- Lower half of a wafer chuck's cooled pedestal. It closes the coolant channel of the plate above, to which it is joined leak-tight. It carries RF bias.
- Origin: centre of the underside, which lies on a ceramic ring of 256 bore. It must centre in that bore and seal on the ring: room air inside, vacuum outside.
- An edge ring of 351 bore surrounds it.
- Coolant at 6 bar enters at (-58, -16) and leaves at (-43, -42); helium at (0, 0).
- An RF post with a 10 mm stud sits at (30, -30).
- Three 4 mm lift pins pass at radius 95 (-90°, 30°, 150°). Each has a 20 mm bellows ring, 5 long, to seat from below.
- Leads pass at radius 92, at -62°, -45°, -28° and -11°.
- Four insulated screws with 10 mm sleeves and 16 mm cups hold it down at radius 163, from 45°.
- 20 to 80 °C; 360 a year.

The piece has to conduct heat and RF and be brazed to its neighbour, so it is 6061 aluminium. A round part with a spigot and a seal groove is turned first, then milled and drilled. It is vacuum brazed to the upper plate and aged afterwards.

The disc is 350 across, 0.5 mm clear of the edge ring all round, and 12 thick. A spigot of 255.7, 2 high, centres it with 0.15 mm a side, so that the lift pins meet their holes. An O-ring groove on a 280 circle, 3.8 deep, leaves 8.2 mm of metal. Room air inside that seal lifts the pedestal with 0.101 x π/4 x 280² = 6.2 kN, which the four screws hold.

Coolant fittings sit in 14 mm seats, 10 deep, with 8 mm holes onward. The bellows rings get 20.4 seats, 5 deep. Each lead well is 16 wide, which keeps the leads away from live metal.

The part in OpenSCAD (millimetres):

```openscad
// Cooling base. z = 0 is the wafer's back, 36 above the underside; x and y are as in the brief.

$fn = 96;
FINE = 360;  // facets of the large rounds
eps = 0.01;

GROOVE_W = 6.4;
GROOVE_D = 3.8;
CHUCK_SEAL_D = 280;
PEDESTAL_D = 350;
BOWL_ROOM = 250;
BRAZE_Z = -24;
PEDESTAL_Z = -36;
CHUCK_SCREW_R = 163;
SCREW_SLEEVE = 10;
// the spigot centres in the ceramic ring's bore, so that the lift pins meet their holes
INSULATOR_BORE = 256;
INSULATOR_PLAY = 0.3;
INSULATOR_PILOT = 2;
PIN_R = 95;
BELLOWS_D = 20;
BELLOWS_SEAT = 5;
PIN_HOLE = 5;
CHANNEL_RADIUS = 60;
CHANNEL_GAP = 15;
CHANNEL_TURN = -60;
COOLANT_SEAT = 10;
COOLANT_PORT_Y = -sqrt(pow(CHANNEL_RADIUS, 2) - pow(CHANNEL_GAP, 2));
// each clamp pole, heater and sensor in a well of its own
ELECTRODE_PAD_R = 92;
ELECTRODE_PAD_ANGLES = [-62 : 17 : -11];
PAD_WELL = 16;
RF_POST = [30, -30];
RF_STUD_D = 10;

thick = BRAZE_Z - PEDESTAL_Z;
through = thick + eps;

module around(radius, count, start = 0) {
    for (k = [0 : count - 1])
        rotate([0, 0, start + 360 / count * k])
            translate([radius, 0, 0])
                children();
}

module ring(outside, inside, height) {
    linear_extrude(height = height)
        difference() {
            circle(d = outside, $fn = FINE);
            circle(d = inside, $fn = FINE);
        }
}

// Hole from the underside of the plate, depth deep.
module drill(d, depth) {
    translate([0, 0, PEDESTAL_Z - eps])
        cylinder(d = d, h = depth + eps);
}

module seal_groove(d) {
    translate([0, 0, PEDESTAL_Z - eps])
        ring(d + GROOVE_W, d - GROOVE_W, GROOVE_D + eps);
}

// Bores for the lift pins and the electrode's leads.
module pedestal_holes() {
    around(PIN_R, 3, -90)
        drill(PIN_HOLE + 0.5, through);
    for (angle = ELECTRODE_PAD_ANGLES)
        rotate([0, 0, angle])
            translate([ELECTRODE_PAD_R, 0, 0])
                drill(PAD_WELL, through);
}

module coolant_ports() {
    rotate([0, 0, CHANNEL_TURN])
        for (x = [-CHANNEL_GAP, CHANNEL_GAP])
            translate([x, COOLANT_PORT_Y, 0]) {
                drill(14, COOLANT_SEAT);
                drill(8, through);
            }
}

module cooling_base_blank() {
    translate([0, 0, PEDESTAL_Z])
        cylinder(d = PEDESTAL_D, h = thick, $fn = FINE);
    translate([0, 0, PEDESTAL_Z - INSULATOR_PILOT])
        ring(INSULATOR_BORE - INSULATOR_PLAY, BOWL_ROOM, INSULATOR_PILOT + eps);
}

difference() {
    cooling_base_blank();
    seal_groove(CHUCK_SEAL_D);
    pedestal_holes();
    around(CHUCK_SCREW_R, 4, 45)
        drill(SCREW_SLEEVE + 1, through);
    around(PIN_R, 3, -90)
        drill(BELLOWS_D + 0.4, BELLOWS_SEAT);
    coolant_ports();
    drill(5, through);  // helium port
    translate(RF_POST)
        drill(RF_STUD_D, through);
}
```
